On a dispensing machine's vertical axis, one plate carries two pumps, a camera and a needle guide, about 11 kg in all, and must hold the needle steady to hundredths of a millimetre. From the needle's axis and the pumps' foot, with heights up, the carriage behind has M5 threads at -43 and 67 mm across and -54, -29, 33 and 58 mm up, with dowels at 2 mm. In front come a pump bracket (M5 at ±25, -42 and 44 mm), a camera bracket (M4 at -89 and -41, -111 and -93 mm) and the needle guide (M4 at ±14, -268 and -250 mm), the needle ending at -281 mm. Two hangers for regulators (M4 at ±84, 20 and 38 mm) and three cable clips (M4 at -82 and -46, 215 mm, and at -64, 195 mm) complete it; 60 are needed a year.

All these units must keep their places relative to the needle, so I put them on one flat plate and avoid a stack of brackets. It is 12 mm aluminium, milled from both sides and anodised black so that it does not glare into the camera.

The body is 190 mm wide, enough for the hangers' screws. Below -137 mm only the needle guide needs support, so the plate narrows to a tongue 44 mm wide that ends 7 mm above the needle's tip. A 10 N push at its end bends the tongue 10 x 137³ / (3 x 69,000 x 6,336) = 0.02 mm. The body below the carriage's lowest screws, 220 mm above that end, bends too and adds 10 x (220³ - 137³) / (3 x 69,000 x 27,360) = 0.014 mm, so the end gives way by 0.034 mm in all. Laying adhesive pushes it far less.

The top rises to 235 mm for the cable clips, but more than 70 mm to the right of the axis it stops at 110 mm. The carriage's screws are sunk in the front face, so the pump bracket can lie over them. Of the two dowels, one fits a hole and the other a slot.

The model, in build123d:

```python
"""Head plate. Its front face lies on y = 0."""

import math
from build123d import *

CLEAR = {3: 3.4, 4: 4.5, 5: 5.5, 6: 6.6, 8: 9}
COUNTERBORE = {3: 6.1, 4: 7.6, 5: 9.5, 6: 11, 8: 14.5}
DOWEL, DOWEL_LENGTH = 5, 16  # ISO 2338
LEAD_IN = 0.5
DOWEL_SEAT, DOWEL_SLOT_W, DOWEL_SLOT_RUN = DOWEL_LENGTH / 2 + 0.5, DOWEL + 0.03, 2  # one dowel of each pair stands in a slot
SHORT_CARRIAGE, LONG_CARRIAGE = 86, 128
EAR_SCREWS = {SHORT_CARRIAGE: (-31, 31), LONG_CARRIAGE: (-56, -31, 31, 56)}
EAR_Y = 55
Z_OFFSET = 12
Z_CARRIAGE_UP = 2
PUMP_PLATE_SCREWS = ((-25, 25), (-42, 44))
HEAD_T = 12
HEAD_W, HEAD_LOW, HEAD_SHOULDER, HEAD_TOP, HEAD_NECK, TONGUE_W, TONGUE_LOW = 190, -137, 110, 235, 70, 44, -274
GUIDE_SCREWS = ((-14, 14), (-268, -250))
LEAD_CLIPS = {"height sensor": (4, -91, 215), "ring light": (4, -73, 195), "camera": (5, -55, 215)}  # lead, x, z
CLIP_REACH = 9
CAMERA_X = -65
CAMERA_PLATE_SCREWS = ((-24, 24), (-93, -111))
HANGER_SCREWS = ((84, 20), (84, 38))
HIGH = (Align.CENTER, Align.CENTER, Align.MAX)
ORIGIN = [(0, 0)]
SIDES = {  # outward normal and local x of each side; on upright sides local y points up
    "+X": ((1, 0, 0), (0, 1, 0)), "-X": ((-1, 0, 0), (0, -1, 0)), "+Y": ((0, 1, 0), (-1, 0, 0)),
    "-Y": ((0, -1, 0), (1, 0, 0)), "+Z": ((0, 0, 1), (1, 0, 0)), "-Z": ((0, 0, -1), (1, 0, 0)),
}


def on(side, level, points=ORIGIN):
    """Places on a face that looks toward side; points give the two other coordinates, in the order x, y, z."""
    k, (normal, across) = "XYZ".index(side[1]), SIDES[side]
    return [Location(Plane((*p[:k], level, *p[k:]), across, normal)) for p in points]


def pair(pitch, about=0):
    return about - pitch / 2, about + pitch / 2


def grid(us, vs):
    return [(u, v) for u in us for v in vs]


def shifted(points, du, dv=0):
    return [(u + du, v + dv) for u, v in points]


def symmetric(half):
    """An outline from its right half."""
    return [*half, *[(-u, v) for u, v in reversed(half) if u]]


def outline(points, mode=Mode.ADD):
    turning = sum(a[0] * b[1] - a[1] * b[0] for a, b in zip(points, [*points[1:], points[0]]))
    return Polygon(*(points if turning > 0 else points[::-1]), align=None, mode=mode)


def drill(places, diameter, depth, point=False):
    with Locations(*places):
        Cylinder(diameter / 2, depth, align=HIGH, mode=Mode.SUBTRACT)
    if point:
        with Locations(*[place * Pos(0, 0, -depth) for place in places]):
            Cone(0, diameter / 2, diameter / 2 / math.tan(math.radians(70)), align=HIGH, mode=Mode.SUBTRACT)


def counterbore(places, size, through, sink=None):
    drill(places, CLEAR[size], through)
    drill(places, COUNTERBORE[size], sink or size + 0.5)


def seat(places, diameter, depth):
    """A fitting bore with its lead-in."""
    drill(places, diameter, depth)
    with Locations(*places):
        Cone(diameter / 2, diameter / 2 + LEAD_IN, LEAD_IN, align=HIGH, mode=Mode.SUBTRACT)


def dowel_hole(places):
    drill(places, DOWEL - 0.2, DOWEL_LENGTH / 2 + 2, point=True)
    seat(places, DOWEL, DOWEL_SEAT)


def dowel_pair(places, through=None, slot_depth=DOWEL_SEAT):
    """A reamed hole that locates the piece, and a slot that points at it and only keeps the piece square."""
    (hole, slot), half = places, DOWEL_SLOT_W / 2
    if through:
        seat([hole], DOWEL, through)
    else:
        dowel_hole([hole])
    mouth = Plane(slot.position, slot.position - hole.position, slot.z_axis.direction)
    seat([mouth.location * Pos(x, 0, 0) for x in pair(DOWEL_SLOT_RUN)], DOWEL_SLOT_W, slot_depth)
    with BuildSketch(Plane(mouth.origin, mouth.y_dir, mouth.x_dir)) as section:
        outline(symmetric([(half, -slot_depth), (half, -LEAD_IN), (half + LEAD_IN, 0)]))
    extrude(section.sketch, amount=DOWEL_SLOT_RUN / 2, both=True, mode=Mode.SUBTRACT)


def head_ear_screws():
    return grid(pair(2 * EAR_Y, Z_OFFSET), [Z_CARRIAGE_UP + u for u in EAR_SCREWS[LONG_CARRIAGE]])


side, tongue = HEAD_W / 2, TONGUE_W / 2
small = [*shifted(grid(*CAMERA_PLATE_SCREWS), CAMERA_X), *grid(*GUIDE_SCREWS), *symmetric(HANGER_SCREWS),
         *[(x + CLIP_REACH, z) for _, x, z in LEAD_CLIPS.values()]]
with BuildPart() as plate:
    with BuildSketch(Plane.XZ) as face:
        outline([(-side, HEAD_LOW), (-tongue, HEAD_LOW), (-tongue, TONGUE_LOW), (tongue, TONGUE_LOW), (tongue, HEAD_LOW),
                 (side, HEAD_LOW), (side, HEAD_SHOULDER), (HEAD_NECK, HEAD_SHOULDER), (HEAD_NECK, HEAD_TOP), (-side, HEAD_TOP)])
        fillet(face.vertices(), 6)
    extrude(amount=-HEAD_T)
    counterbore(on("-Y", 0, head_ear_screws()), 5, HEAD_T)
    dowel_pair(on("+Y", HEAD_T, grid(pair(2 * EAR_Y, Z_OFFSET)[::-1], [Z_CARRIAGE_UP])), HEAD_T)
    drill(on("-Y", 0, grid(*PUMP_PLATE_SCREWS)), 5, HEAD_T)
    drill(on("-Y", 0, small), 4, HEAD_T)

result = plate.part
```
